- A black panel that sets off the front or rear edge of a blue pool robot's raised top; 10,000 a year.
- Datum: middle of the robot on the floor; x sideways, y towards the panel, z up.
- The surface under it: a crowned top of about 222 mm radius round an axis at z 10, turning at about y 92 into a steep flank. The flank meets the lower shell at about z 184.
- Two cups in the shell at x ±42, y 71, each 6.7 mm across, with a floor at z 211. A 2.9 x 9.5 mm screw comes up through each floor, which is 2.2 mm thick.
- Keep within x ±100 and y 60 to 115, clear of the outlet and the handles.
- No load but knocks and handling.
- Strong sun, chlorinated water.

Only looks, sun and two screws decide this piece. ASA keeps its colour outdoors and moulds as a thin skin.

The panel follows the shell with 0.05 mm of clearance and is 1.4 mm thick, so it reads as part of the surface. It wraps from the top over the edge and down the flank. That bend stiffens it, so it needs no ribs.

Its lower edge stops 1 mm above the lower shell, so the two do not touch there. Seen from above, the outline is widest at about 194 mm and narrows down the flank, with 3 mm corners.

Two 6.4 mm posts enter the cups and locate it. Their pilot holes are 9 mm deep and end just under the skin, so no fastener shows outside. For the 7.3 mm of screw that passes the cup's floor, 8.2 mm would do, but that would leave about 1.3 mm of solid post between hole and skin, and a deeper sink mark on the visible top; 9 mm leaves about 0.5 mm. The posts' walls are about 2 mm thick under a 1.4 mm skin, where some 0.8 mm is usual, but walls that thin would split round the screws. So some sink remains, and the mould's outer face has a grain of about 3 µm Ra to hide it. The flank leans by more than 20°, so the grain doesn't scuff as the panel leaves the mould. Posts and holes all point straight down, so the mould needs no slides.

The model, in CadQuery:

```python
"""Trim panel. Built for the rear."""

import math
import cadquery as cq

DRAFT = 1
LEAST_DRAFT = 0.6
UP = (0, 0, 1)
SIGNS = (1, -1)
PILOT = {2.2: 1.7, 2.9: 2.3, 3.5: 2.8, 4.2: 3.3}  # holes for thread-forming screws
ARCH_Z, ARCH_R, ARCH_CROWN = 10, 200, 3
SEAM_X = 171
HUMP_R = 218
HUMP_CROWN = 4.5
HUMP_HALF = 135
HUMP_BLEND = 3
HUMP_LEVELS = (176, 236)
HUMP_FOOT = [(213, 0), (204, 36), (176, 64), (135, 86), (92, 97), (47, 104), (0, 107)]
HUMP_HEAD = [(125, 0), (118, 21), (100, 41), (80, 58), (57, 74), (31, 81), (0, 83)]
TRIM_WALL, TRIM_LIFT, TRIM_OUTLINE = 1.4, 1, [(89, 61), (98, 72), (82, 94), (60, 112)]
TRIM_POST = (42, 71)
TRIM_POST_Z = 211
POST_D = 6.4


def tan(degrees):
    return math.tan(math.radians(degrees))


def peg(origin, way, d, length, draft):
    """A round boss or hole, d across at its origin, that narrows along way by its draft."""
    cone = cq.Solid.makeCone(d / 2, d / 2 - length * tan(draft), length, cq.Vector(origin), cq.Vector(way))
    return cq.Workplane(obj=cone)


def pilot(origin, way, screw, depth):
    """The cored hole for a thread-forming screw, at its size halfway down."""
    return peg(origin, way, PILOT[screw] + depth * tan(LEAST_DRAFT), depth, LEAST_DRAFT)


def barrel(radius, crown, half):
    """The upper half of a barrel about the arch's axis: radius at x = half, and crown more in the middle."""
    end = 260
    low = radius + crown - crown * (end / half) ** 2
    return (
        cq.Workplane("XY", origin=(0, 0, ARCH_Z))
        .moveTo(-end, 0)
        .lineTo(-end, low)
        .threePointArc((0, radius + crown), (end, low))
        .lineTo(end, 0)
        .close()
        .revolve(180, (0, 0, 0), (1, 0, 0))
    )


def arch_form(grow):
    return barrel(ARCH_R + grow, ARCH_CROWN, SEAM_X)


def hump_block(grow):
    """The oval hump: a leaning flank under a crowned top."""
    def all_round(quarter):
        half = quarter + [(-x, y) for x, y in quarter[-2::-1]]
        return [cq.Vector(x, y, 0) for x, y in half + [(x, -y) for x, y in half[-2:0:-1]]]

    foot, head = all_round(HUMP_FOOT), all_round(HUMP_HEAD)
    rise, wires = HUMP_LEVELS[1] - HUMP_LEVELS[0], []
    for ring, z in zip((foot, head), HUMP_LEVELS):
        points = []
        for k, point in enumerate(ring):
            normal = (ring[(k + 1) % len(ring)] - ring[k - 1]).cross(cq.Vector(UP)).normalized()
            shift = grow * math.hypot(1, (foot[k] - head[k]).dot(normal) / rise)
            points.append(point + normal * shift + cq.Vector(0, 0, z))
        edge = cq.Edge.makeSpline(points, periodic=True, parameters=list(range(len(points) + 1)))
        wires.append(cq.Wire.assembleEdges([edge]))
    flank = cq.Workplane(obj=cq.Solid.makeLoft(wires, True))
    return flank.intersect(barrel(HUMP_R + grow, HUMP_CROWN, HUMP_HALF))


def crest(body):
    """The long edges of the hump's top."""
    return body.faces(">Z").edges().filter(lambda edge: edge.Length() > 100)


def hump_form(grow):
    return crest(hump_block(grow)).fillet(HUMP_BLEND + grow)


trim = (
    cq.Workplane("XY", origin=(0, 0, HUMP_LEVELS[0]))
    .polyline(TRIM_OUTLINE + [(-x, y) for x, y in TRIM_OUTLINE[::-1]])
    .close()
    .extrude(HUMP_LEVELS[1] - HUMP_LEVELS[0])
    .edges("|Z")
    .fillet(3)
    .intersect(hump_form(TRIM_WALL + 0.05))
    .cut(hump_form(0.05))
    .cut(arch_form(TRIM_LIFT))
)

# Two screw posts, cored to just under the skin to limit sink; the outer face's grain, about 3 micron Ra, is not drawn
places = [(s * TRIM_POST[0], TRIM_POST[1], TRIM_POST_Z) for s in SIGNS]
mid_skin = hump_form(TRIM_WALL / 2)
for p in places:
    trim = trim.union(peg(p, UP, POST_D, 15, -DRAFT).intersect(mid_skin))
    trim = trim.cut(pilot(p, UP, 2.9, 9))

result = trim
```
